- Job: carries an oxygen-sensing foil, 14 mm across and 0.3 mm thick, on its water side, and lets light through to a window behind it.
- Light: blue at about 470 nm goes out; red from 600 to 700 nm returns.
- Seat: a round pocket of 14.3 mm bore, entered from behind. The foil's edge rests on a lip with an 11 mm opening.
- The window is 3.8 mm behind the lip. Between 1.5 and 2.5 mm of that should remain as air.
- Pressure: up to 0.9 bar from behind; 0.3 bar of water from the front.
- 0 to 50 °C. It is thrown away with its holder when the foil is spent.
- 2,000 a year.

Because it is thrown away with the foil, this should be cheap: a plain disc, laser-cut from clear cast acrylic sheet with the protective film left on. Acrylic passes both the blue and the red.

The diameter matches the foil, 14 mm, with 0.15 mm all round in the pocket for adhesive. For the thickness I take 1.5 mm sheet. With the foil's 0.3 mm that leaves 2.0 mm of air before the window, in the middle of the range.

It is stiff enough. Treated as a plate resting freely on the 11 mm opening, 0.9 bar gives 1.24 × 0.09 × 5.5² / 1.5² = 1.5 MPa, and it bows by less than 0.01 mm, so the foil is hardly strained.

The part in OpenSCAD (millimetres):

```openscad
// Substrate.

$fn = 96;

DISC_D = 14;
SUBSTRATE_T = 1.5;

cylinder(d = DISC_D, h = SUBSTRATE_T);
```
